A hobby servo needs a base that shuts the motor room and clamps the lead's grommet. Heights are in mm above the base's underside, x from its centre.

The case above meets it at 6, outline 41 x 20, with a rebate 0.7 in from the outside and 0.6 high. Four 2 mm screws at x ±18.1, y ±7.6 pull the case together from below; their heads are 3.2 across and 1.3 high and must not stand out. A circuit board, 30.6 x 16.6, has its underside at 2.1, and motor tags reach down to 1.4. The board is carried from above and must not be pressed upward, but should be caught in a knock.

A flat lead leaves at x 20.5, height 3.4, in a rubber grommet whose neck is 6.2 x 3.4 and 1.5 long. A tongue of the case closes on the grommet at height 4.9. Dust must stay out. Quantity: 100,000 a year.

It is a shallow tray in glass-filled nylon, from a mould of two halves. The floor is 1.1 mm thick, which leaves 0.3 mm under the motor tags. The walls are 1.4 mm, and a lip 0.6 mm high steps into the case's rebate against dust.

The screw heads sit on seats 1.5 mm up, so they lie 0.2 mm below the surface. Four ledges end 0.3 mm under the board. They catch it in a knock, but a thick board does not hold the seam open.

The grommet's notch is open at the top, so the mould forms it without a slide. Its sides lean by 3° because the two halves shut on each other there. It is 5.8 mm wide under the tongue, about 5.5 at its floor and 3 high, so it squeezes the neck by 0.4 to 0.7 mm. Its mouth is flared above the seam.

The model, in CadQuery:

```python
"""Bottom cover."""

from math import radians, tan
import cadquery as cq

LENGTH = 41
WIDTH = 20
CORNER_R = 1.4
DRAFT = 0.6
LOW_SEAM_Z = 6
CASE_WALL = 1.2
BASE_WALL = 1.4
FLOOR = 1.1
LIP_WALL = 0.8
SKIRT_WALL = 0.7
SKIRT_H = 0.6
DECK_Z, DECK_T = 24.6, 1.7
UNDER_DECK_Z = DECK_Z - DECK_T
SCREW_X = 18.1
SCREW_Y = 7.6
COLUMN_R = 1.85
ROOT_R, ROOM_CORNER_R = 0.3, 0.4
CLEARANCE = 0.2
LIP_PLAY = 0.06
LEAD_IN, RELIEF = 0.3, 0.15
MOTOR_L = 20
CASE_SCREW = (2, 32, 3.2, 1.3)
HEAD_SEAT_Z = 1.5
BOARD_W = 16.6
BOARD_T = 0.8
BOARD_TOP_Z = UNDER_DECK_Z - MOTOR_L
LEDGE_W = 0.8
LEDGE_REACH = 1
LEDGE_PITCH = 22
LEDGE_PLAY = 0.3
LEAD_Z = 3.4
NOTCH_W = 5.8
NOTCH_H = 3
NOTCH_DRAFT = 3  # the mould's halves shut on each other along the notch's sides
CORNERS = [(sx * SCREW_X, sy * SCREW_Y) for sx in (-1, 1) for sy in (-1, 1)]


def lean(height):
    """What the draft takes from one side over a height."""
    return height * tan(radians(DRAFT))


def rounded_rect(length, width, corner_r):
    return cq.Sketch().rect(length, width).vertices().fillet(corner_r).reset()


def case_outline(z, inset=0):
    outline = rounded_rect(LENGTH - 2 * inset, WIDTH - 2 * inset, max(CORNER_R - inset, 0.5))
    return outline.moved(cq.Location((0, 0, z)))


def room_outline(z, inset, column_r, corner_r=ROOM_CORNER_R):
    """The inside of a shell, with the four screw columns standing in its corners."""
    column_corners = cq.selectors.BoxSelector((-SCREW_X, -SCREW_Y, -1), (SCREW_X, SCREW_Y, 1))
    outline = (
        cq.Sketch()
        .rect(LENGTH - 2 * inset, WIDTH - 2 * inset)
        .rarray(2 * SCREW_X + WIDTH / 2, 2 * SCREW_Y + WIDTH / 2, 2, 2)
        .rect(WIDTH / 2 + 2 * column_r, WIDTH / 2 + 2 * column_r, mode="s")
        .reset()
    )
    if corner_r:
        outline = outline.vertices(-column_corners).fillet(corner_r).reset()
    outline = outline.vertices(column_corners).fillet(column_r).reset()
    return outline.moved(cq.Location((0, 0, z)))


def room(mouth_z, floor_z, inset, column_r):
    """The drafted hollow of a shell, rounded at its closed end."""
    narrower = lean(mouth_z - floor_z)
    return (
        cq.Workplane("XY")
        .placeSketch(
            room_outline(mouth_z, inset, column_r),
            room_outline(floor_z, inset + narrower, column_r + narrower),
        )
        .loft(ruled=True)
        .faces("<Z")
        .edges()
        .fillet(ROOT_R)
    )


def notch_side():
    """One side of the grommet's notch as (y, z), from its floor to the seam. It has its full width where the tongue ends."""
    return [(NOTCH_W / 2 + (z - LEAD_Z - NOTCH_H / 2) * tan(radians(NOTCH_DRAFT)), z) for z in (LEAD_Z - NOTCH_H / 2, LOW_SEAM_Z)]


rim_z, head_r = LOW_SEAM_Z + SKIRT_H, (CASE_SCREW[2] + CLEARANCE) / 2
cover = (
    cq.Workplane("XY")
    .placeSketch(case_outline(LOW_SEAM_Z))
    .extrude(-LOW_SEAM_Z, taper=DRAFT)
    .faces("<Z")
    .edges()
    .fillet(LEAD_IN)
)

# Lip, room, seats for the screw heads, ledges under the board, and the grommet's notch with a flared mouth
lip = (
    cq.Workplane("XY")
    .placeSketch(case_outline(LOW_SEAM_Z, SKIRT_WALL + LIP_PLAY))
    .extrude(SKIRT_H)
    .faces(">Z")
    .edges()
    .chamfer(RELIEF)
)
seats = (
    cq.Workplane("XY", origin=(0, 0, FLOOR))
    .placeSketch(rounded_rect(LENGTH - CASE_WALL, WIDTH - CASE_WALL, CORNER_R))
    .extrude(HEAD_SEAT_Z)
    .cut(
        cq.Workplane("XY")
        .placeSketch(room_outline(0, 0, head_r + LIP_WALL, 0))
        .extrude(rim_z)
    )
)
ledges = (
    cq.Workplane("XY", origin=(0, 0, FLOOR))
    .rarray(LEDGE_PITCH, BOARD_W, 2, 2)
    .rect(LEDGE_W, 2 * LEDGE_REACH)
    .extrude(BOARD_TOP_Z - BOARD_T - LEDGE_PLAY - FLOOR)
)
half = [*notch_side(), (NOTCH_W / 2 + SKIRT_H, rim_z)]
notch = (
    cq.Workplane("YZ", origin=(LENGTH / 2, 0, 0))
    .polyline([*half, *[(-y, z) for y, z in reversed(half)]])
    .close()
    .extrude(-2 * BASE_WALL)
)
cover = (
    cover.union(lip)
    .cut(room(rim_z, FLOOR, BASE_WALL, COLUMN_R))
    .union(seats)
    .union(ledges)
    .cut(notch)
)

result = (
    cover.faces("<Z")
    .workplane(origin=(0, 0, 0))
    .pushPoints(CORNERS)
    .cboreHole(CASE_SCREW[0] + CLEARANCE, 2 * head_r, HEAD_SEAT_Z)
)
```
